Sixteen thousand of these a year go into microscope condensers, eight to each iris, woven over one another in a space 0.5 mm high and 38.4 mm across. Each blade turns on a pin 15 mm from the optical axis and is driven by a second pin on its opposite face, which slides in a radial slot between 12.6 and 16.1 mm from the axis. Seen from the axis, the slot lies 130° round from the pivot when the iris is open and 218° when it is closed. Both pins have 1 mm rivet shanks. Open, the blades must clear a 22 mm hole; closed, they should leave no more than 3.5 mm.

The blade is an arc of the pin circle itself: 15 mm spine radius, 135° between the holes and 6 mm wide. When the slot is 135° from the pivot, the blade lies concentric with the opening and its inner edge is at 12 mm.

Opened 5° further, it swings about 3° outward. The arc's centre moves 0.8 mm, so the nearest edge is still 11.2 mm from the axis and clears the 11 mm hole. Closed, it has turned 41° inward. The centre moves 30 × sin 20.5° = 10.5 mm and leaves a radius of 1.5 mm, a 3 mm opening.

At 0.05 mm thick, five layers take half the height, and the blades can flex over one another. Spring steel comes back flat. This number pays for a compound die that blanks outline and holes together. Round ends leave no corner to catch the next blade, and the steel is blackened against stray light.

CAD program (FreeCAD, mm):

```python
"""Iris blade."""

from math import cos, radians, sin

import FreeCAD as App
import Part
from FreeCAD import Vector

BLADE_W = 6
BLADE_T = 0.05
BLADE_SPAN = 135
PIN_CIRCLE = 30
RIVET_D = 1
HALF_SPAN = radians(BLADE_SPAN / 2)
CHORD = PIN_CIRCLE * sin(HALF_SPAN)

# The spine bows towards -y, about a centre above the chord
centre = Vector(CHORD / 2, PIN_CIRCLE / 2 * cos(HALF_SPAN), 0)
r_outer = PIN_CIRCLE / 2 + BLADE_W / 2
r_inner = PIN_CIRCLE / 2 - BLADE_W / 2


def on_arc(radius, angle):
    """Point at an angle from the middle of the blade, positive towards +x."""
    return centre + Vector(radius * sin(angle), -radius * cos(angle), 0)


outer_start = on_arc(r_outer, -HALF_SPAN)
outer_end = on_arc(r_outer, HALF_SPAN)
inner_start = on_arc(r_inner, -HALF_SPAN)
inner_end = on_arc(r_inner, HALF_SPAN)

# Tips of the round ends
tip_x = BLADE_W / 2 * cos(HALF_SPAN)
tip_y = BLADE_W / 2 * sin(HALF_SPAN)
start_tip = Vector(-tip_x, tip_y, 0)
end_tip = Vector(CHORD + tip_x, tip_y, 0)

outline = Part.Wire([
    Part.Arc(outer_start, on_arc(r_outer, 0), outer_end).toShape(),
    Part.Arc(outer_end, end_tip, inner_end).toShape(),
    Part.Arc(inner_end, on_arc(r_inner, 0), inner_start).toShape(),
    Part.Arc(inner_start, start_tip, outer_start).toShape(),
])
blade = Part.Face(outline).extrude(Vector(0, 0, BLADE_T))

for x in (0, CHORD):
    rivet_hole = Part.makeCylinder(RIVET_D / 2, BLADE_T + 2, Vector(x, 0, -1))
    blade = blade.cut(rivet_hole)

result = blade
Part.show(result)
```
